A slide plate runs on an aluminium dovetail, 66 mm wide at the root, 12 mm high and with 60° flanks. This part guides one flank and carries half the slide's weight on the flat beside the dovetail. The plate above is 182 mm long and has holes for three M5 screws, 18 mm outside the dovetail's root and 78 mm apart, the middle one half-way along. The slide and what it carries weigh under 18 kg and move by hand, ±100 mm, with no lubrication to speak of and some rain. Play is taken up on the other flank by a different part. Trolleys built in a year: 20, with one of these in each.

Sliding dry on anodised aluminium calls for a different metal, and C360 brass runs well there, does not rust and machines easily.

It is a bar 24 mm wide and 182 long, as long as the plate, so the load spreads over all the length there is. The height is 12.5 mm against the dovetail's 12, so the plate clears the crest by 0.5 mm and the weight goes down through the bar's foot.

One side slopes at 60° to match the flank. It is milled face down with a dovetail cutter, which forms the slope true to the foot. The sharp lower edge is cut back 0.6 mm, so it can't jam in the dovetail's root corner. Three M5 threads go right through for the plate's screws. The bar is blackened.

The model, in OpenSCAD:

```openscad
// Gib.

$fn = 96;

eps = 0.01;

DOVETAIL = [66, 12];  // root width, height
DOVETAIL_ANGLE = 60;
DOVETAIL_LEAN = 1 / tan(DOVETAIL_ANGLE);
GIB = [24, 12.5];
GIB_SCREW_X = 51;
GIB_SCREW_PITCH = 78;
SLIDE_Y = [-70, 112];

GIB_X = DOVETAIL[0] / 2;
GIB_L = SLIDE_Y[1] - SLIDE_Y[0];

// A gib about the dovetail's root; its slope begins that far from it.
module gib_body(foot) {
    width = GIB[0];
    height = GIB[1];
    difference() {
        rotate([90, 0, 0])
            linear_extrude(GIB_L, center = true)
                polygon([
                    [foot + 0.6, 0],
                    [width, 0],
                    [width, height],
                    [foot + height * DOVETAIL_LEAN, height],
                    [foot + 0.6, 0.6 / DOVETAIL_LEAN]
                ]);
        for (k = [-1, 0, 1])
            translate([GIB_SCREW_X - GIB_X, k * GIB_SCREW_PITCH, -eps])
                cylinder(d = 5, h = height + 2 * eps);
    }
}

gib_body(0);
```
